- The load floor of an indoor delivery cart, and the lid over its electronics. Two people lift the whole cart, so mass counts.
- Datum: the cart's centre line and the middle of the front support bar.
- Three bars, 30 mm wide, lie at 0, 216 and 367 mm behind. Each has M5 threads 30 and 140 mm either side of the centre line.
- A steel shelf at bar height, 222 mm wide, ends 138.5 mm ahead. A fixed nose plate ends 153.5 mm ahead. A sponge strip, 4 mm thick and 6 mm high, is stuck along its edge.
- The surrounding rim's inner face is 232 mm either side and 461 mm behind, with 35 mm corners.
- A sponge seal, 10 mm wide, lies along the rim and stands 2 mm above the bars.
- Load: 100 kg in crates with feet 518 mm across and 388 mm lengthwise. A 2 mm rubber mat covers the top, so nothing may stand proud. It has a 12 mm hole over each screw, for the key.
- 300 a year.

Screw heads must be flush with the plate, at the bottom of the mat's holes. An M5 countersunk head is 3.1 mm deep, so 3 mm sheet cannot hold it. I choose 5 mm 5052 aluminium. The plate weighs about 3.7 kg, where steel of that thickness would weigh nearly 11.

Strength is no concern. The crates' 2.5 N per millimetre of length over the 216 mm span gives 15 N m, about 8 MPa across the width.

The outline stays 4 mm inside the rim, so the plate drops in without scraping. Its edge still covers more than half of the seal and presses it down by 2 mm. The front edge stops 3 mm short of the nose plate, which squeezes the strip there by a quarter, and its middle rests 12 mm on the shelf.

The plate is laser cut. Its twelve 5.5 mm holes are drilled and countersunk in a jig, to match the threads below, and it is powder coated black.

CAD program (build123d, mm):

```python
"""Deck. The lid of the electronics: with its screws out, a push on its tail tips it up.

The origin lies on the cart's centre line, 112 mm behind the middle of the front bar, at the plate's underside. +y points to the tail.
"""

from build123d import *

SIDES = (1, -1)  # left, right
CLEAR = {3: 3.4, 4: 4.5, 5: 5.5, 6: 6.6, 8: 9}  # ISO 273 clearance holes
SINK = 2.24  # ISO 10642 head, in screw diameters


def both(*spots):
    """Each (x, y) on the left side and on the right."""
    return [(side * x, y) for side in SIDES for x, y in spots]


HALF_W, HALF_L = 235, 352
SEAM_Z = 184
TOP_Z = 358
WAIST = 4  # flanks and tail draw in toward the seam: draft
NOSE_BOW = 16
CORNER_R = 38
UPPER_NOSE_Y = (-320, -348)  # at the seam, at the deck
UPPER_SHEET = 5
SHEET = 3
BASE_Z = 80
BASE_TOP = BASE_Z + SHEET
TUBE_H = 40
SILL_X = 90
MAT_T = 2
DECK_T = 5
DECK_INSET = UPPER_SHEET + 2  # from the shell's outside: its rim is routed to a wall of about 3, which leaves a gap of 4
DECK_TOP = TOP_Z - MAT_T
DECK_Z = DECK_TOP - DECK_T
DECK_SCREW_X, DECK_SEAM_W = (30, 140), 3
CASTOR_X, CASTOR_Y = 168, (-236, 255)
CASTOR_H = 100
POSTS = {"front": (SILL_X, -112, BASE_TOP + TUBE_H), "middle": (192, 104, BASE_TOP), "rear": (CASTOR_X, CASTOR_Y[1], CASTOR_H + SHEET)}  # their feet
BAR_Y = [y for x, y, z in POSTS.values()]
BAR_TAPS = both(*((x, 0) for x in DECK_SCREW_X))
DECK_SCREWS = [(x, y) for y in BAR_Y for x, _ in BAR_TAPS]
MAST_FRONT = -324
MAST_BACK = -273
MAST_Y = (MAST_FRONT + MAST_BACK) / 2
FLANGE = (222, 66, 6)
DECK_SEAM_Y = MAST_Y + FLANGE[1] / 2  # behind it the deck lifts off


def plan(z, half_w, nose_y, tail_y, radius):
    """The body seen from above: a bowed nose, straight flanks and tail."""
    with BuildSketch(Plane.XY.offset(z)) as outline:
        with BuildLine():
            ThreePointArc((-half_w, nose_y + NOSE_BOW), (0, nose_y), (half_w, nose_y + NOSE_BOW))
            Polyline((half_w, nose_y + NOSE_BOW), (half_w, tail_y), (-half_w, tail_y), (-half_w, nose_y + NOSE_BOW))
        make_face()
        fillet(outline.vertices(), radius)
    return outline.sketch


def upper_plan(z, inset):
    rise = (z - SEAM_Z) / (TOP_Z - SEAM_Z)
    drawn_in = WAIST * (1 - rise) + inset
    return plan(z, HALF_W - drawn_in, UPPER_NOSE_Y[0] + rise * (UPPER_NOSE_Y[1] - UPPER_NOSE_Y[0]) + inset, HALF_L - drawn_in, CORNER_R - inset)


def deck_plan():
    return Pos(Z=-DECK_Z) * upper_plan(DECK_Z, DECK_INSET)


def deck_sheet(way, t):
    """The deck's outline ahead of its seam (-1) or behind it (1)."""
    with BuildPart() as sheet:
        extrude(deck_plan(), t)
        split(bisect_by=Plane((0, DECK_SEAM_Y + DECK_SEAM_W * (way > 0), 0), z_dir=(0, way, 0)))
    return sheet.part


with BuildPart() as deck:
    add(deck_sheet(1, DECK_T))
    with Locations(*((x, y, DECK_T) for x, y in DECK_SCREWS)):
        CounterSinkHole(CLEAR[5] / 2, SINK * 5 / 2, counter_sink_angle=90)

result = deck.part
```
